- Bearing for the two pivots that carry a gripper's fingertip; each pivot has two, one from each side.
- The link's end is 12 mm wide, with a 6 mm bore right through. The smallest end is 8.5 mm across.
- It swings inside an aluminium fork with 13.2 mm between its cheeks, and must not rub on it.
- The 4.96 mm steel pin is fixed in the fork.
- In a grip the worst pivot carries 600 N, and it swings through some 50° at every stroke.
- No seals, some dust, grease at assembly only.
- The year's build takes 4,000.

A pivot this small leaves 0.5 mm for the bush wall, between a 5 mm bore and a 6 mm seat. I turn it from phosphor bronze, which bears sliding on steel with little grease.

The sleeve is 4.5 mm long. Half of the pivot's load on it gives 300 / (5 × 4.5) = 13 MPa. Two sleeves leave 3 mm free in the middle of the link, which holds some grease.

The flange keeps aluminium off aluminium. At 0.5 mm thick on both sides it makes the link 13 mm wide, so 0.1 mm is left at each cheek of the fork. Its 8 mm diameter stays within the smallest link end. The sleeve is 6.02 mm for a press fit, with a small chamfer to start it straight.

The model, in FreeCAD:

```python
"""Tip bush."""

import FreeCAD as App
import Part
from FreeCAD import Vector

PRESS = 0.02  # interference on a diameter up to 6; half as much again above
BUSH_FLANGE = 0.5
TIP_BUSH = (5, 6, 4.5, 8, BUSH_FLANGE)


def tight(d):
    return d + (PRESS if d <= 6 else 1.5 * PRESS)


def bush(bore, d, length, flange, flange_t):
    """The flange stands on z = 0, the sleeve points down. Pressing it in takes up to 0.016 of the pin's play."""
    sleeve = tight(d)
    chamfer = 0.2
    lead_in = Part.makeCone(sleeve / 2 - chamfer, sleeve / 2, chamfer, Vector(0, 0, -length))
    body = Part.makeCylinder(sleeve / 2, length - chamfer, Vector(0, 0, chamfer - length))
    collar = Part.makeCylinder(flange / 2, flange_t)
    part = body.multiFuse([lead_in, collar]).removeSplitter()

    hole = Part.makeCylinder(bore / 2, length + flange_t + 2, Vector(0, 0, -length - 1))
    mouth = Part.makeCone(bore / 2, bore / 2 + chamfer, chamfer, Vector(0, 0, flange_t - chamfer))
    return part.cut(hole).cut(mouth).removeSplitter()


result = bush(*TIP_BUSH)
Part.show(result)
```
